The base is the fixed foot of a welding robot, 300 a year. Heights count from its mounting face, radii from the swing axis, x forward. Below, a plate has four M16 threads on a 260 mm square and 10 mm dowels at (100, ±138), 10 mm proud. Above, a reducer's output face sits at height 102, with a 140 mm pilot, eight M10 threads on a 108 mm circle and an 8 mm dowel at radius 54. The turning disc's underside is at 168. A 25 mm stop pin hangs from it at radius 168 down to height 141; it starts at the rear, swings 170° each way, and may strike with 26 kN, or 38 kN at most. A cable loop needs the ring between radii 82 and 136. A 212 x 124 mm connector panel stands upright at x = -266, centred at height 73. The arm tilts the base with 1.6 kN m, amid spatter and dust.

The base needs stiffness and a hollow ring for cables, and its weight does no harm, so it is sand cast in iron and milled on its joint faces. No die is needed at this volume.

A central post of 76 mm radius carries the reducer on a 20 mm web. Its M10 screws go in from a well below, and the tilt pulls each with 4 x 1,600 / (8 x 0.108) = 7.4 kN. The reducer's dowel enters a radial slot, so the pilot alone centres the joint.

Round the post stands a drum with a 9 mm wall and 142 mm inner radius, which leaves the cable ring free. It ends at height 165, 3 mm under the disc. A box at the rear takes the panel.

The stop lug is 27 mm wide and sits at the front on a cast bracket. The pin meets it at 180 - asin(26/168) = 171°, 1° past the working range.

The model, in CadQuery:

```python
"""Base."""

import math
import cadquery as cq

CLEAR = {10: 11, 16: 18}  # ISO 273 medium, but M12 and M16 are 0.5 wider
DRILL_POINT = 0.18  # height of a 140 degree point, per diameter
FIT = 0.04  # play of a pilot, off the shaft
STOCK = 3  # on the machined faces of castings
DRAFT, LEAST_DRAFT = 1.5, 1.1  # on the castings' upright walls
HOME_PIN = 8


def flipped(points):
    return [(p[0], -p[1], *p[2:]) for p in points]


def mirrored(points):
    return points + flipped(points[::-1])


def polar(r, angle):
    return r * math.cos(math.radians(angle)), r * math.sin(math.radians(angle))


def frame(u0, u1, v0, v1, r):
    """A rectangle with round corners."""
    return cq.Sketch().push([((u0 + u1) / 2, (v0 + v1) / 2)]).rect(u1 - u0, v1 - v0).reset().vertices().fillet(r)


GEAR_OUTPUT, OUTPUT_BOLTS = 140, (108, 8, 10)  # bolt ring: circle, count, thread
OUTPUT_DOWEL = (8, 20)  # stands in a cycloidal reducer's output, and clocks the link on it
MOUNT_DOWELS = [(100, -138), (100, 138)]
FOOT, FOOT_HIGH, DRUM_R, DRUM_TOP, BASE_WALL, BASE_FLOOR = 310, 20, 151, 165, 9, 10
J1_OUTPUT, J1_WEB, POST_R = 102, 20, 76
PANEL_AT, REAR_HALF, REAR_LOW, REAR_TOP = -266, 110, 8, 138
HOOD, HOOD_TOP = frame(-260, -220, -72, 72, 8), 196
J1_STOP_R, LUG_HALF, LUG_FROM, LUG_TO, LUG_TOP = 168, 13.5, DRUM_R - 8, 184, 152  # the dog meets the lug 1 degree past each limit
STOP_LUG = mirrored([(LUG_FROM - 6, 44), (LUG_FROM + 9, LUG_HALF, 10), (LUG_TO, LUG_HALF)])
LUG_ROOT = [
    (-LUG_HALF - 5, REAR_TOP - 4), (-LUG_HALF - 5, REAR_TOP), (-LUG_HALF, REAR_TOP, 3), (-LUG_HALF, REAR_TOP + 4),
    (LUG_HALF, REAR_TOP + 4), (LUG_HALF, REAR_TOP, 3), (LUG_HALF + 5, REAR_TOP), (LUG_HALF + 5, REAR_TOP - 4),
]
LUG_BRACKET, LUG_SHELF = [(LUG_FROM, 102), (LUG_TO + 4, 128, 4), (LUG_TO + 4, REAR_TOP), (LUG_FROM, REAR_TOP)], mirrored([(118, 70), (LUG_TO, 32, 10)])  # in section and in plan
DRUM_RIB = polar(DRUM_R + 1, 229)
PANEL_WINDOW = frame(-91, 91, -46, 46, 6)
HOOD_ROOM = frame(-252, -228, -64, 64, 6)
BOLT_WELL = [(0, -30), (72, -30), (68, J1_OUTPUT - J1_WEB - STOCK, 3), (0, J1_OUTPUT - J1_WEB - STOCK)]
PANEL_MIDDLE = (REAR_LOW + REAR_TOP) / 2
TRANSPORT_SPOTS = [(140, 96), (140, -96), (-96, 140), (-96, -140)]  # for the lifting brackets
SADDLE_ANGLE = 140
SADDLE_R = 91
SADDLE_SPREAD = (9, -9)
TRAY_SPOTS = [polar(92, 170), polar(126, 215), polar(100, 260)]
DRAIN_AT = (75, -75)
EARTH_AT = (-240, 20)


def corners(points):
    """Start, middle and end of each corner of a closed outline (u, v) or (u, v, radius); a sharp corner is one point."""
    out = []
    for before, corner, after in zip(points[-1:] + points[:-1], points, points[1:] + points[:1]):
        here = cq.Vector(*corner[:2])
        if len(corner) < 3:
            out.append([here])
            continue
        back, on = (cq.Vector(*before[:2]) - here).normalized(), (cq.Vector(*after[:2]) - here).normalized()
        half = math.acos(back.dot(on)) / 2
        leg, rise = corner[2] / math.tan(half), corner[2] / math.sin(half) - corner[2]
        out.append([here + back * leg, here + (back + on).normalized() * rise, here + on * leg])
    return out


def outline(points, workplane):
    """A closed wire of lines and corner radii on a workplane."""
    rim = corners(points)
    wire = workplane.moveTo(rim[0][-1].x, rim[0][-1].y)
    for corner in rim[1:] + rim[:1]:
        wire = wire.lineTo(corner[0].x, corner[0].y)
        if len(corner) == 3:
            wire = wire.threePointArc(corner[1], corner[2])
    return wire.close()


def level(z):
    return cq.Workplane("XY", origin=(0, 0, z))


def turned(profile, x=0, y=0):
    """A profile (radius, height) revolved about an upright axis."""
    return outline(profile, cq.Workplane("XZ", origin=(x, y, 0))).revolve(360, (0, 0, 0), (0, 1, 0))


def blind_hole(d, depth, core, drilled):
    """A hole up from the origin, over the core hole and the drill's point."""
    return turned([(0, 0), (d / 2, 0), (d / 2, depth), (core / 2, depth), (core / 2, drilled), (0, drilled + core * DRILL_POINT)])


# Foot, drum with its rib, connector box with its hood, and the stop lug, as cast
under_foot_top = cq.Plane(origin=(0, 0, FOOT_HIGH), xDir=(1, 0, 0), normal=(0, 0, -1))
foot = frame(-FOOT / 2, FOOT / 2, -FOOT / 2, FOOT / 2, 18)
box = frame(PANEL_AT - STOCK - 2, -60, -REAR_HALF, REAR_HALF, 8)

skin = (
    cq.Workplane(under_foot_top).placeSketch(foot).extrude(FOOT_HIGH + STOCK, taper=DRAFT)
    .union(turned([(0, FOOT_HIGH - 1), (DRUM_R + 3.5, FOOT_HIGH - 1), (DRUM_R + 3.5, FOOT_HIGH), (DRUM_R, FOOT_HIGH, 3), (DRUM_R - 3, DRUM_TOP, 2), (0, DRUM_TOP)]))
    .union(level(FOOT_HIGH).placeSketch(box).extrude(REAR_TOP - FOOT_HIGH, taper=LEAST_DRAFT).faces(">Z").edges().fillet(4))
    .union(cq.Workplane(under_foot_top).placeSketch(box).extrude(FOOT_HIGH - REAR_LOW, taper=DRAFT))
    .union(level(REAR_TOP - 6).placeSketch(HOOD).extrude(HOOD_TOP - REAR_TOP + 6, taper=DRAFT).faces(">Z").edges().fillet(3))
    .union(turned(LUG_BRACKET).intersect(outline(LUG_SHELF, level(0)).extrude(REAR_TOP)))
    .union(outline(STOP_LUG, level(REAR_TOP)).extrude(LUG_TOP - REAR_TOP).faces(">Z").edges().fillet(2))
    .union(outline(LUG_ROOT, cq.Workplane("YZ", origin=(LUG_FROM, 0, 0))).extrude(LUG_TO - LUG_FROM))
    .union(turned([(0, FOOT_HIGH), (9, FOOT_HIGH), (6, REAR_TOP, 4), (0, REAR_TOP)], *DRUM_RIB))
)

# The harness's ring room with the connector box, and the well under the reducer's post
inner, top = DRUM_R - BASE_WALL, J1_OUTPUT + 3 + STOCK
box_room = frame(PANEL_AT + 14, -90, BASE_WALL - REAR_HALF, REAR_HALF - BASE_WALL, 10)

room = (
    turned([(0, top), (POST_R, top, 3), (POST_R + 3, BASE_FLOOR, 6), (inner, BASE_FLOOR, 4), (inner - 4, DRUM_TOP + 35), (0, DRUM_TOP + 35)])
    .union(level(REAR_LOW + BASE_WALL).placeSketch(box_room).extrude(REAR_TOP - REAR_LOW - 2 * BASE_WALL, taper=LEAST_DRAFT).faces(">Z").edges().fillet(4))
    .union(cq.Workplane("YZ", origin=(PANEL_AT + 20, 0, PANEL_MIDDLE)).placeSketch(PANEL_WINDOW).extrude(-55))
    .union(level(REAR_TOP - 12).placeSketch(HOOD_ROOM).extrude(HOOD_TOP - REAR_TOP + 5, taper=DRAFT).faces(">Z").edges().fillet(3))
)

body = skin.cut(room).cut(turned(BOLT_WELL))

# Machined faces: underside, panel, and the reducer's seat with the well under it
rim = J1_OUTPUT + 3
pilot_r = GEAR_OUTPUT / 2
body = (
    body
    .cut(level(0).circle(FOOT).extrude(-2 * STOCK))
    .cut(cq.Workplane("YZ", origin=(PANEL_AT, 0, PANEL_MIDDLE)).circle(FOOT / 2).extrude(-4 * STOCK))
    .cut(turned([(0, rim + STOCK + 1), (POST_R + 4, rim + STOCK + 1), (POST_R + 4, rim), (pilot_r + 0.5, rim), (pilot_r, rim - 0.5), (pilot_r, J1_OUTPUT), (0, J1_OUTPUT)]))
    .cut(level(J1_OUTPUT - J1_WEB).circle(130 / 2).extrude(-STOCK - 1))
)

# The pilot centres a link, so the dowel has a radial slot in it, and only clocks it
pin_r, half = OUTPUT_BOLTS[0] / 2, (OUTPUT_DOWEL[0] + FIT) / 2
output_slot = level(J1_OUTPUT).placeSketch(frame(pin_r - 5, pin_r + 5, -half, half, 3.5)).extrude(-OUTPUT_DOWEL[1] / 2 - 1)
# the second dowel only clocks the base
base_slot = cq.Workplane("XY", origin=(*MOUNT_DOWELS[1], 0)).placeSketch(frame(-5, 5, -8, 8, 4.5)).extrude(12)
body = body.cut(output_slot).cut(base_slot)

# Bolt holes
body = (
    body
    .copyWorkplane(level(J1_OUTPUT))
    .polarArray(OUTPUT_BOLTS[0] / 2, 180 / OUTPUT_BOLTS[1], 360, OUTPUT_BOLTS[1])
    .hole(CLEAR[OUTPUT_BOLTS[2]])
    .copyWorkplane(level(FOOT_HIGH))
    .rarray(260, 260, 2, 2)
    .cboreHole(CLEAR[16], 32, 3)
)

# Reamed holes
base_dowel = blind_hole(10, 12, 9.8, 13.5).translate((*MOUNT_DOWELS[0], 0))
base_home = blind_hole(HOME_PIN, 10, HOME_PIN - 0.2, 11.5).rotate((0, 0, 0), (1, 0, 0), 180).translate((J1_STOP_R, 26, REAR_TOP))
body = body.cut(base_dowel).cut(base_home)

# Tapped holes, drawn at their major diameter, and the drain
saddle_spots = [polar(SADDLE_R, SADDLE_ANGLE + a) for a in SADDLE_SPREAD]
panel_tap = blind_hole(4, 10, 3.3, 12.1).val()
panel_taps = (
    cq.Workplane("YZ", origin=(PANEL_AT, 0, PANEL_MIDDLE))
    .rarray(99, 108, 3, 2)
    .eachpoint(lambda at: panel_tap.moved(at), True)
)
result = (
    body
    .cut(level(0).pushPoints(TRANSPORT_SPOTS).circle(10 / 2).extrude(FOOT_HIGH + 0.5))
    .cut(level(0).pushPoints(saddle_spots).circle(4 / 2).extrude(BASE_FLOOR + 0.5))
    .cut(level(0).pushPoints(TRAY_SPOTS).circle(5 / 2).extrude(BASE_FLOOR + 0.5))
    .cut(level(0).pushPoints([DRAIN_AT]).circle(9 / 2).extrude(BASE_FLOOR + 0.5))
    .cut(level(REAR_LOW).pushPoints([EARTH_AT]).circle(6 / 2).extrude(BASE_WALL + 0.5))
    .cut(panel_taps)
)
```
